We need a part that keeps the glass of a round dial gauge off its pointer and presses the loose dial into its seat. It shows from the front, beside a white dial.

Heights are from the dial's face. The glass, 96 mm across, lies at 5.5 mm. The scale is 82 mm across. The case is 96.8 mm wide inside, less its powder coat. At four and ten o'clock a 4 mm bush, its top at 3.9 mm, projects from the wall to 46.3 mm from the axis, its screw to 46 mm. The bezel's opening is 89 mm.

A sponge gasket, 89.6 mm inside and 96 mm outside, presses on the glass for years. At an assumed 0.05 MPa on 930 mm², that is about 47 N. The surroundings are at -20 to 50 °C. The part is lifted out every two years. Volume is 30,000 a year.

The ring has two jobs at different radii: it must press on the dial outside the scale, and carry the glass beneath the gasket. A leaning wall with a flange at its top does both. I mould it in white polycarbonate, which stays tough at -20 °C and stiff at 50 °C.

The wall's bore is 87 mm at the dial, 2.5 mm outside the scale, and 89 mm at the glass, where it meets the bezel's opening. The wall hides the bushes, and its lean lets the mould's core out. The flange reaches 95.8 mm, so it backs nearly the whole gasket and the glass is not bent. That leaves 0.5 mm all round for paint and expansion.

Wall and flange are both 1.5 mm thick, so they cool evenly. The flange's underside would pass only 0.1 mm above the bushes, so two notches 4.8 mm wide clear them. They stop 45.9 mm from the axis and leave the wall whole.

CAD program (build123d, mm):

```python
"""Spacer ring. A flared wall that holds the dial down, with a flange that carries the window."""

from math import radians, tan
from build123d import *

CASE_D = 98
CASE_T = 0.6
RING_BORE, RING_MOUTH = 87, 89
RING_D, RING_H, RING_WALL, RING_DRAFT = 95.8, 5.5, 1.5, 2
SEAL_ANGLE = -30
BUSH_D = 4
BUSH_L = 2.1
BUSH_ROOM = 0.4
BLEND_R = 1


def bush_notches():
    """Two notches in a rim, by which it passes the bushes of the case."""
    with BuildSketch() as notches, PolarLocations(CASE_D / 2 - CASE_T, 2, SEAL_ANGLE):
        RectangleRounded(2 * (BUSH_L + BUSH_ROOM), BUSH_D + 2 * BUSH_ROOM, BLEND_R)
    extrude(notches.sketch, amount=RING_H, mode=Mode.SUBTRACT)


inner, web = RING_BORE / 2, RING_H - RING_WALL
flare, lean = (RING_MOUTH - RING_BORE) / 2 * web / RING_H, RING_WALL * tan(radians(RING_DRAFT))
with BuildPart() as ring:
    with BuildSketch(Plane.XZ) as section:
        corner = (inner + RING_WALL + flare, web)
        Polygon((inner, 0), (inner + RING_WALL, 0), corner, (RING_D / 2 - lean, web), (RING_D / 2, RING_H),
                (RING_MOUTH / 2, RING_H), align=None)
        fillet(section.vertices().sort_by_distance(corner)[0], RING_WALL / 2)
    revolve(axis=Axis.Z)
    bush_notches()

result = ring.part
```
